This is the casing of a coolant pump's motor, 20,000 a year. Sizes are in mm, from its front face and the shaft axis; "up" is toward the terminals.

- Pump head: spigot 105.98 x 3.8; four M6 screws on a 132 circle, at 45°.
- Stator core: 106.1 x 60, starting at 37. End turns stand out 22.5; six leads leave the front ones.
- End shield, at 133: spigot 105.98 x 4; M4 screws ±54 across, ±30 up.
- Fan cover: 134.4 square inside, starting at 122.
- Terminal lid: 78 square seat, 102 up, centred at 43; M4 screws on a 69 square.
- Terminal board: M4 screws at 15 and 71, 64 up. Add an earth screw.
- Cable entry: M20 x 1.5, at 62, 80 up.

The air gap is 0.3. Heat is 600 - 433 = 167 W at most. IP55.

The casing has to keep stator and end shield on one centre, shed up to 167 W and keep coolant out. I die cast it in A380, so shell, fins and terminal box are one piece.

One 106 mm bore, turned from 37 mm to the fan end, takes both the core and the end shield, which protects the 0.3 mm air gap. The core is shrunk in against a 1 mm shoulder: 150 K opens the bore by 106 × 22e-6 × 150 = 0.35 mm, so it drops in.

Seven fins on each flank and six both above and below run lengthwise, with the fan's air. They thicken inward from 1.8 mm at the tip, so that the die's slides draw off. Near the fan end, four fins above and four below step out to 67 mm and centre the cover vertically.

Two windows in the box's floor open over the front end turns, so the leads go straight up.

CAD program (build123d, mm):

```python
"""Motor housing."""

import math
from build123d import *

MOTOR_PCD = 132
MOTOR_BOSS_R = 6
REGISTER_DEPTH = 6.5
DIE_DRAFT = 1
HOUSING_L, SHELL_R, EAR_T = 133, 56.5, 7
STATOR_D, STATOR_Z = 106, 37
FIN_T, FIN_PITCH, FIN_ROOT, FIN_NOSE, SIDE_TIPS, TOP_TIPS = 1.8, 12, 0.8, 45, (66.5, 66, 64.5, 61), (65, 64.5, 62)
PAD_Z, PAD_RAMP, PAD_FINS = 113, 5, 2
TIE_X, TIE_R, TIE_L = 54, 5, 8
TIES = [(sx * TIE_X, sy * 2.5 * FIN_PITCH) for sx in (1, -1) for sy in (1, -1)]
BOX_W, BOX_R, BOX_Z, BOX_Y, BOX_FOOT, BOX_WALL = 78, 5, 43, 102, 38, 3
LID_SCREWS = 69
BOX_BOSS_R, POCKET_Y, POCKET_L = 4, 47.5, 9
ENTRY_Y, ENTRY_Z, ENTRY_D, ENTRY_BOSS_D, ENTRY_X = 80, 62, 20, 27, 42.5  # M20 x 1.5
POST_Y, POST_D, BOARD_Z, BOARD_SCREWS, EARTH_AT = 64, 9, 43, 56, (-20, 72)
LEAD_WINDOW = (21, 20, 16, 16)  # centre x and z, width, length
STATOR_BORE = 58
COVER_W = 136
COVER_T = 0.8
UP = (Align.CENTER, Align.CENTER, Align.MIN)
DOWN = (Align.CENTER, Align.CENTER, Align.MAX)
SUB = Mode.SUBTRACT


def tan(degrees):
    return math.tan(math.radians(degrees))


def above(y, z=0):
    """A plane square to +y."""
    return Plane((0, y, z), x_dir=(1, 0, 0), z_dir=(0, 1, 0))


def turned(*profile):
    """A solid of revolution through (r, z) corners."""
    with BuildPart() as part:
        with BuildSketch(Plane.XZ):
            Polygon(*profile, align=None)
        revolve(axis=Axis.Z)
    return part.part


def drafted(plane, section, height, degrees):
    """A prism that narrows as it rises from the plane."""
    with BuildPart() as prism:
        extrude(section, amount=height)
        draft(prism.faces().filter_by(Plane.XY, reverse=True), Plane.XY, degrees)
    return plane * prism.part


def fins(bank, angle, draft_angle):
    """Two opposite banks of parallel cooling fins."""
    with BuildSketch() as section:
        with PolarLocations(0, 2, angle):
            for place, tip in bank:
                root = FIN_T / 2 + (tip - STATOR_BORE / 2) * tan(draft_angle)
                Polygon((STATOR_BORE / 2, place - root), (tip, place - FIN_T / 2), (tip, place + FIN_T / 2), (STATOR_BORE / 2, place + root), align=None)
    return section.sketch


OUTER_FIN = BOX_W / 2 + (BOX_Y - TOP_TIPS[-1]) * tan(DIE_DRAFT) - FIN_T / 2  # flush with the box's side
TOP_FINS = [(s * OUTER_FIN * (2 * k + 1) / 5, tip) for k, tip in enumerate(TOP_TIPS) for s in (1, -1)]
SIDE_FINS = [(k * FIN_PITCH, SIDE_TIPS[abs(k)]) for k in range(-3, 4)]
COVER_IN = COVER_W / 2 - COVER_T
POSTS = {(0, BOARD_Z - BOARD_SCREWS / 2): 7, (0, BOARD_Z + BOARD_SCREWS / 2): 7, EARTH_AT: 9}  # place (x, z) and depth of thread


def box_mouth():
    """The opening of the terminal box, between its four screw bosses."""
    with BuildSketch() as mouth:
        Rectangle(BOX_W - 2 * BOX_WALL, BOX_W - 2 * BOX_WALL)
        with GridLocations(LID_SCREWS + 2 * BOX_BOSS_R, LID_SCREWS + 2 * BOX_BOSS_R, 2, 2):
            RectangleRounded(4 * BOX_BOSS_R, 4 * BOX_BOSS_R, BOX_BOSS_R, mode=SUB)
        fillet(mouth.vertices().filter_by(lambda v: max(abs(v.X), abs(v.Y)) > BOX_W / 2 - BOX_WALL - 0.1), 1.2)
    return mouth.sketch


def box_room():
    with BuildPart() as room:
        add(drafted(above(BOX_Y, BOX_Z).reverse(), box_mouth(), BOX_Y - BOX_FOOT - 6, DIE_DRAFT))
        Cylinder(SHELL_R, HOUSING_L, align=UP, mode=SUB)
        with Locations([above(POST_Y).location * Pos(x, -z) for x, z in POSTS]):  # posts for the board and the earth screw
            Cone(POST_D / 2 + 1, POST_D / 2, POST_Y - BOX_FOOT, align=DOWN, mode=SUB)
        x, z, width, length = LEAD_WINDOW
        with BuildSketch(mode=Mode.PRIVATE) as window:
            RectangleRounded(width, length, 4)
        with GridLocations(2 * x, 0, 2, 1):
            add(drafted(above(POST_Y, z).reverse(), window.sketch, POST_Y - BOX_FOOT, 3 * DIE_DRAFT))
    return room.part


def housing_body(stock=0.0):
    """The outside of the die casting and the room in its terminal box; stock, 0 here, would lengthen both ends."""
    ear = MOTOR_PCD / 2 / math.sqrt(2)
    with BuildPart() as body:
        with BuildSketch(Plane.XY.offset(-stock)):
            Circle(SHELL_R)
            add([fins(SIDE_FINS, 0, 2.5 * DIE_DRAFT), fins(TOP_FINS, 90, DIE_DRAFT)])
            fillet(vertices().filter_by(lambda v: abs(Vector(v).length - SHELL_R) < 0.01), FIN_ROOT)
        extrude(amount=HOUSING_L + 2 * stock)
        with BuildPart(mode=SUB):  # the side fins slope off toward the pump head
            add(turned((SHELL_R, -1), (2 * SHELL_R, -1), (2 * SHELL_R, SHELL_R * tan(FIN_NOSE))))
            Box(4 * SHELL_R, 2 * (3 * FIN_PITCH + 2 * FIN_T), HOUSING_L, mode=Mode.INTERSECT)
        with BuildSketch(Plane.XY.offset(-stock)):  # ears for the motor screws
            with GridLocations(2 * (ear - MOTOR_BOSS_R), 2 * (ear - MOTOR_BOSS_R), 2, 2):
                RectangleRounded(4 * MOTOR_BOSS_R, 4 * MOTOR_BOSS_R, MOTOR_BOSS_R)
        extrude(amount=EAR_T + stock)
        with BuildSketch(Plane.XY.offset(HOUSING_L - TIE_L)):  # lugs for the end shield's screws
            with GridLocations(0, 2 * TIES[0][1], 1, 2):
                Rectangle(2 * (TIE_X + TIE_R), FIN_PITCH)
        extrude(amount=TIE_L + stock)
        with BuildSketch(*[Plane.YZ.offset(x) for x, _ in TOP_FINS[:2 * PAD_FINS]]):  # pads that centre the fan cover
            pad, end = COVER_IN - 0.2, HOUSING_L + stock
            Polygon((-SHELL_R - 7, PAD_Z), (SHELL_R + 7, PAD_Z), (pad, PAD_Z + PAD_RAMP), (pad, end), (-pad, end), (-pad, PAD_Z + PAD_RAMP), align=None)
        extrude(amount=FIN_T / 2, both=True)
        with BuildSketch(mode=Mode.PRIVATE) as foot:
            lean = (BOX_Y - BOX_FOOT) * tan(DIE_DRAFT)
            RectangleRounded(BOX_W + 2 * lean, BOX_W + 2 * lean, BOX_R + lean)
        add(drafted(above(BOX_FOOT, BOX_Z), foot.sketch, BOX_Y - BOX_FOOT, DIE_DRAFT))
        with Locations([Pos(s * ENTRY_X, ENTRY_Y, ENTRY_Z) * Rot(Y=s * 90) for s in (1, -1)]):  # entry bosses; the one on +x stays blind
            Cone(ENTRY_BOSS_D / 2 + 0.5, ENTRY_BOSS_D / 2, 2 * BOX_WALL, align=DOWN)
        add(box_room(), mode=SUB)
    return body.part


def corner_pockets():
    """They core out the heavy places under the terminal box's corners"""
    with BuildPart() as pockets:
        with Locations([(s * LID_SCREWS / 2, POCKET_Y, POCKET_L) for s in (1, -1)]):
            Cone(3, 2, POCKET_L + 1, align=DOWN)
    return pockets.part


bore, cored = STATOR_D / 2, STATOR_D / 2 - 1
with BuildPart() as housing:
    add(housing_body())
    add(corner_pockets(), mode=SUB)
    add(turned((0, 0), (bore + 0.5, 0), (bore, 0.5), (bore, REGISTER_DEPTH), (cored + 0.55, REGISTER_DEPTH), (cored, STATOR_Z),
               (bore, STATOR_Z), (bore, HOUSING_L - 0.5), (bore + 0.5, HOUSING_L), (0, HOUSING_L)), mode=SUB)
    with PolarLocations(MOTOR_PCD / 2, 4, 45):
        Cylinder(3.3, EAR_T, align=UP, mode=SUB)
    with Locations([(x, y, HOUSING_L) for x, y in TIES]):
        Cylinder(2, TIE_L, align=DOWN, mode=SUB)  # M4
    with Locations(above(BOX_Y, BOX_Z)):
        with GridLocations(LID_SCREWS, LID_SCREWS, 2, 2):
            Cylinder(2, 10, align=DOWN, mode=SUB)  # M4
    for (x, z), depth in POSTS.items():
        with Locations(above(POST_Y, z).location * Pos(x, 0)):
            Cylinder(2, depth, align=DOWN, mode=SUB)  # M4
    with Locations(Pos(-ENTRY_X, ENTRY_Y, ENTRY_Z) * Rot(Y=90)):
        Cylinder(ENTRY_D / 2, 10, align=UP, mode=SUB)  # M20 x 1.5

result = housing.part
```
